This plate is the chassis of a small four-wheel classroom robot; 5,000 are needed a year. Positions are x, y in mm from midway between the axles, with y rearward.

- Tyres: 66 across, axles at y ±37.5 and 11.5 below the plate, inner faces at x ±56.5.
- Four motor mounts underneath, at x ±32. Each takes two M3 screws from above, at y -20.9 and -12.9 or 54.1 and 62.1. A 2.9 peg, 2 high, stands up at y -27.4 or 47.6.
- Gearmotors outboard of the mounts, at x ±34.5 to ±53.3 and y -49 to 0 or 26 to 75, reach to 0.3 below the plate. Their motors run on rearward to y 14 or 89, 1.5 below it, and their tabs forward to y -54 or 21, 9 below it.
- M3 standoffs above: (±35, -75), (±11, 80), (±25.5, -3.5), (±25.5, 48.5).
- M3 standoffs below: (±45.5, -100.5), (0, -115.5).
- Plugs 7.6 x 2.5 pass near (0, -44), and plugs 7.4 x 5.9 near (±15, 68).
- One wheel may be pushed up with 30 N, 37 outboard of its mount.
- Pupils want spare M3 holes.
- No moulding over 120 mm is possible.

The standoffs alone span 195 mm, too long to mould, so the plate is laser cut from acrylic.

Thickness follows from the wheel load: 30 N × 37 mm is 1.1 N m at one mount. Between the holes about 10.6 mm of the mount's 20 mm length remains. At 5 mm thick that gives 25 MPa; at 3 mm it would be 70 MPa, about acrylic's strength.

The plate is 101 mm wide beside the wheels, which leaves 6 mm to each tyre. Ahead of them it spreads into shoulders around the outer standoffs.

Standoff holes are 3.6 mm for easy fitting. Mount holes are drilled to 3.2 mm, because they help to aim the wheels. The pegs enter blind holes 3 mm wide and 2.4 mm deep, whose drill points leave 1.7 mm of sheet. Wire holes of 16 and 12 mm pass the plugs. Six spare M3 holes are cut in the same run, and there are four 2.4 mm holes near the nose. None of the spares lies over the rear gearmotors, which would leave under 0.5 mm for a nut or a screw's end. Four of the six are free underneath. Those at (±43, -51) lie 9 mm above the front gearmotors' tabs, which is room for a 10 mm screw from above, but a plain nut clears the gearmotor only with a flat toward it.

The part in FreeCAD (millimetres):

```python
"""Lower deck."""

import FreeCAD as App
import Part
from FreeCAD import Vector

M3_CLEAR = 3.2
M2_CLEAR = 2.4


def pair(x, y):
    return [(-x, y), (x, y)]


WHEELBASE = 75
BOLT_X = 20.6
MOUNT_X = 32
MOUNT_SCREW_PITCH = 8
MOUNT_PEG_Y = -10.5
PEG_HOLE = 3
PEG_HOLE_DEPTH = 2.4
DECK_T, DECK_HALF, DECK_REAR, DECK_NOSE, DECK_HOLE = 5, 50.5, 88.5, -125, 3.6
NOSE_KNEE, SHOULDER_TIP, NOTCH_Y = (40, -117), (72, -84), -76.5
REAR_R, NOTCH_R, TIP_R = 8, 4, 2
DECK_POSTS = pair(35, -75) + pair(11, 80)
MOUNT_HOLES = [(side * MOUNT_X, axle * WHEELBASE / 2 + BOLT_X + k * MOUNT_SCREW_PITCH / 2) for side in (-1, 1) for axle in (-1, 1) for k in (-1, 1)]
PEG_HOLES = [(side * MOUNT_X, axle * WHEELBASE / 2 + BOLT_X + MOUNT_PEG_Y) for side in (-1, 1) for axle in (-1, 1)]
SENSOR_WIRE_HOLE, SENSOR_WIRE_HOLE_D = (0, -44), 16
MOTOR_WIRE_HOLES, MOTOR_WIRE_HOLE_D = pair(15, 68), 12  # a motor's plug passes
LOWER_SPARES = pair(11.5, -115) + pair(46, -86.5) + pair(43, -51)  # none over the rear gearmotors, which leave no room for a nut
DRIVER_AT = (0, 22.5)
DRIVER_POSTS = pair(25.5, -26) + pair(25.5, 26)
SENSOR_POSTS = [(-45.5, -100.5, -33), (0, -115.5, 0), (45.5, -100.5, 33)]  # x, y and turn
PAN_Y = -105
BASE_BOLTS = pair(13.5, -15.5) + pair(13.5, 15.5)


def shifted(points, by):
    return [(x + by[0], y + by[1]) for x, y in points]


def edges_at(shape, x, y):
    """The upright edges at (x, y) and (-x, y)."""
    return [e for e in shape.Edges if abs(abs(e.CenterOfMass.x) - x) < 0.01 and abs(e.CenterOfMass.y - y) < 0.01]


def deck_blank():
    mirrored = lambda p: Vector(-p.x, p.y, 0)
    knee, tip = Vector(*NOSE_KNEE, 0), Vector(*SHOULDER_TIP, 0)
    nose = Part.Arc(mirrored(knee), Vector(0, DECK_NOSE, 0), knee).toShape()

    # the shoulder's arc leaves the nose tangentially, so its centre is on the nose's radius
    inward = (nose.Curve.Center - knee).normalize()
    chord = tip - knee
    radius = chord.dot(chord) / (2 * chord.dot(inward))
    center = knee + inward * radius
    middle = center + ((knee + tip) * 0.5 - center).normalize() * radius

    sides = Part.makePolygon([
        tip,
        Vector(DECK_HALF, NOTCH_Y, 0),
        Vector(DECK_HALF, DECK_REAR, 0),
        Vector(-DECK_HALF, DECK_REAR, 0),
        Vector(-DECK_HALF, NOTCH_Y, 0),
        mirrored(tip),
    ])
    outline = Part.Wire([
        nose,
        Part.Arc(knee, middle, tip).toShape(),
        *sides.Edges,
        Part.Arc(mirrored(tip), mirrored(middle), mirrored(knee)).toShape(),
    ])
    blank = Part.Face(outline).extrude(Vector(0, 0, DECK_T))
    for corner, radius in (((DECK_HALF, DECK_REAR), REAR_R), ((DECK_HALF, NOTCH_Y), NOTCH_R), (SHOULDER_TIP, TIP_R)):
        blank = blank.makeFillet(radius, edges_at(blank, *corner))
    return blank


PAN_HOLES = shifted(BASE_BOLTS, (0, PAN_Y))
DRIVER_HOLES = shifted(DRIVER_POSTS, DRIVER_AT)
SENSOR_HOLES = [(x, y) for x, y, _ in SENSOR_POSTS]


def drilled(d, depth, at):
    """A blind hole with the drill's point."""
    hole = Part.makeCylinder(d / 2, depth, Vector(*at, 0))
    point = Part.makeCone(d / 2, 0.01 / 2, 0.3 * d, Vector(*at, depth))
    return hole.fuse(point)


def deck(holes, blind=()):
    cuts = []
    for d, places in holes + [(M2_CLEAR, PAN_HOLES)]:
        cuts += [Part.makeCylinder(d / 2, DECK_T, Vector(*at, 0)) for at in places]
    cuts += [drilled(PEG_HOLE, PEG_HOLE_DEPTH, at) for at in blind]
    return deck_blank().cut(cuts)


screws = DECK_POSTS + DRIVER_HOLES + SENSOR_HOLES + LOWER_SPARES

result = deck([(DECK_HOLE, screws), (M3_CLEAR, MOUNT_HOLES), (SENSOR_WIRE_HOLE_D, [SENSOR_WIRE_HOLE]), (MOTOR_WIRE_HOLE_D, MOTOR_WIRE_HOLES)], PEG_HOLES)
Part.show(result)
```
